In a folding lifting arm, a frame swings on an upright elbow pin. This member is the frame's upper link, from the pin's boss to the frame's upright.

Requirements, measured from the pin's axis:
1. The boss is a steel cylinder, 63.5 mm in diameter. Its plain part is 50.8 mm high, and the link lies level with it.
2. The upright's near face is at 280 mm. It is a tube 50.8 mm wide.
3. A sloping strut, 50.8 mm wide, stands on the link's upper side near the boss.
4. The load hanging on the frame makes a moment of 2.3 kN m. A second link, 240 mm lower, shares it as a pair of forces.
5. The frame is permanently joined and then painted.
6. One per machine, 200 a year.

Over 240 mm the moment becomes a pull of 9.6 kN. Square tube, 50.8 mm with 4 mm walls, carries that at 13 MPa in S235. I choose the size for its joints: it matches the boss's height, the upright's width and the strut.

The tube is sawn, and its boss end is coped to 63.5 mm through the top and bottom walls only. The side walls end square, 23.5 mm from the axis. Their inner edges touch the boss and their outer edges stand 4.4 mm off it, so the joint forms its own weld groove. The other end is a plain square cut against the upright.

With boss and upright welded on, the tube is closed. A 4 mm hole in the underside, 150 mm from the axis, lets the hot air out while the last weld is made. It faces down, so dust doesn't settle in it.

The model, in FreeCAD:

```python
"""Elbow arm."""

from math import sqrt

import FreeCAD as App
import Part
from FreeCAD import Vector

TUBE, WALL, CORNER = 50.8, 4, 6
VENT_D, VENT_X = 4, 150
BOSS_D = 63.5
UPRIGHT_X = 280


def cope_start(d, half):
    """How far from the axis of a hub of diameter d a tube begins whose inside is half wide."""
    return sqrt((d / 2) ** 2 - half**2)


def rounded_bar(w, h, r, start, end):
    """Solid bar along x, w wide and h high, with its long edges rounded."""
    bar = Part.makeBox(end - start, w, h, Vector(start, -w / 2, -h / 2))
    return bar.makeFillet(r, [e for e in bar.Edges if e.BoundBox.XLength > 1])


def box_tube(w, h, start, end, vent):
    """Hollow section along x, w wide and h high, with a vent for welding in its underside."""
    tube = rounded_bar(w, h, CORNER, start, end)
    tube = tube.cut(rounded_bar(w - 2 * WALL, h - 2 * WALL, CORNER - WALL, start, end))
    height = 2 * WALL + 2
    return tube.cut(Part.makeCylinder(VENT_D / 2, height, Vector(vent, 0, -h / 2 - height / 2)))


ARM_START = cope_start(BOSS_D, TUBE / 2 - WALL)

tube = box_tube(TUBE, TUBE, ARM_START, UPRIGHT_X, vent=VENT_X)
hub = Part.makeCylinder(BOSS_D / 2, 2 * TUBE, Vector(0, 0, -TUBE))
hub.rotate(Vector(0, 0, 0), Vector(0, 0, 1), 180)  # seam away from the tube

result = tube.cut(hub)
Part.show(result)
```
